- Houses the cable entry behind a robot's base, and carries a limit switch.
- Datum: the base's flat rear face; x from its middle, heights from the base's underside.
- The base has a cable window 240 mm wide, from 80 to 185 high, and M6 threads at x ±136, heights 72 and 196. An earth screw M6 is at x 140, height 134.
- The base ends at height 228. Above it, facing the base, sits the switch: two M5 screws at x −62, heights 292 and 322. Its lead enters by an M16 gland at x −130, height 307.
- A separate panel closes the back on foam. Four of its M5 screws enter the top side at x ±185, 40 and 85 from the base.
- The panel's connectors fill a row 330 wide and reach 22 inward. Cores behind them bend at 56 radius.
- Separate end walls are made to fit.
- Dusty hall. 200 a year.

One sheet has to do two jobs: cover the window and hold a switch well above the base. So the mounting wall simply carries on upward, from 55 to 361 mm in height.

The box is a channel of 3 mm DC01, laser cut and bent twice, with top and bottom sides 106 mm deep. Behind connectors that reach 22 mm inward, that leaves over 80 mm for cores that need 56 to turn. The length of 410 mm leaves about 40 at each end of the connector row for foam and screws. The ends stay open for welded-in walls, which avoids a four-sided fold.

The wall has the same 240 × 105 mm opening as the base, with 15 mm corners, so no cable crosses a step. Screws that can't be reached from behind go into pressed-in nuts: four M5 in the top side and two for the switch.

CAD program (OpenSCAD, mm):

```openscad
/*
Connector box. Its mounting wall lies against the base on z = 0, and z points away from the base.
y points down, and the origin is 208 above the base's underside. Seen from behind, x points left.
*/

$fn = 96;

eps = 0.01;

CLEAR_M6 = 6.6;
GLAND = 16;
CLINCH_M5 = 6.4;  // self-clinching nuts: hole

WINDOW_HALF = 120;
WINDOW_Z = [80, 185];
WINDOW_R = 15;
COVER_Z = 134;
COVER_SCREWS = [136, 62];
EARTH_AT = [140, 134];  // x and height of the earth screw, which sits on bare metal
BOX_L = 410;
BOX_H = 306;
BOX_DEEP = 106;
BOX_T = 3;
BOX_Z = 208;
BOX_R = 3;  // inside the bends
LID_SCREW_X = 185;
LID_SCREW_Z = [40, 85];
SWITCH_Z = 307;
SWITCH_SCREWS = [-62, 15];
SWITCH_LEAD_X = -130;

function both(v) = [-v, v];

// A hole through sheet that lies on z = 0.
module drill(d) {
    translate([0, 0, -eps])
        cylinder(d = d, h = BOX_T + 2 * eps);
}

// A rectangle on y = 0, with its two lower corners rounded.
module trough(width, high, r) {
    hull() {
        for (x = both(width / 2 - r))
            translate([x, r]) circle(r);
        translate([-width / 2, r]) square([width, high - r]);
    }
}

// Sheet on z = 0, with a flange bent up at each side in y.
module folded() {
    rotate([90, 0, 90])
        linear_extrude(BOX_L, center = true)
            difference() {
                trough(BOX_H, BOX_DEEP, BOX_R + BOX_T);
                translate([0, BOX_T])
                    trough(BOX_H - 2 * BOX_T, BOX_DEEP - BOX_T + eps, BOX_R);
            }
}

module window() {
    translate([0, BOX_Z - (WINDOW_Z[0] + WINDOW_Z[1]) / 2, -eps])
        linear_extrude(BOX_T + 2 * eps)
            offset(r = WINDOW_R)
                square([2 * (WINDOW_HALF - WINDOW_R), WINDOW_Z[1] - WINDOW_Z[0] - 2 * WINDOW_R], center = true);
}

difference() {
    folded();
    window();

    // screw holes
    for (x = both(COVER_SCREWS[0]), z = both(COVER_SCREWS[1]))
        translate([x, BOX_Z - COVER_Z - z, 0]) drill(CLEAR_M6);

    // earth hole
    translate([EARTH_AT[0], BOX_Z - EARTH_AT[1], 0]) drill(CLEAR_M6);

    // switch lead
    translate([SWITCH_LEAD_X, BOX_Z - SWITCH_Z, 0]) drill(GLAND + 0.5);

    // lid screws
    for (x = both(LID_SCREW_X), z = LID_SCREW_Z)
        translate([x, -BOX_H / 2, z]) rotate([-90, 0, 0]) drill(CLINCH_M5);

    // switch screws
    for (y = both(SWITCH_SCREWS[1]))
        translate([SWITCH_SCREWS[0], BOX_Z - SWITCH_Z + y, 0]) drill(CLINCH_M5);
}
```
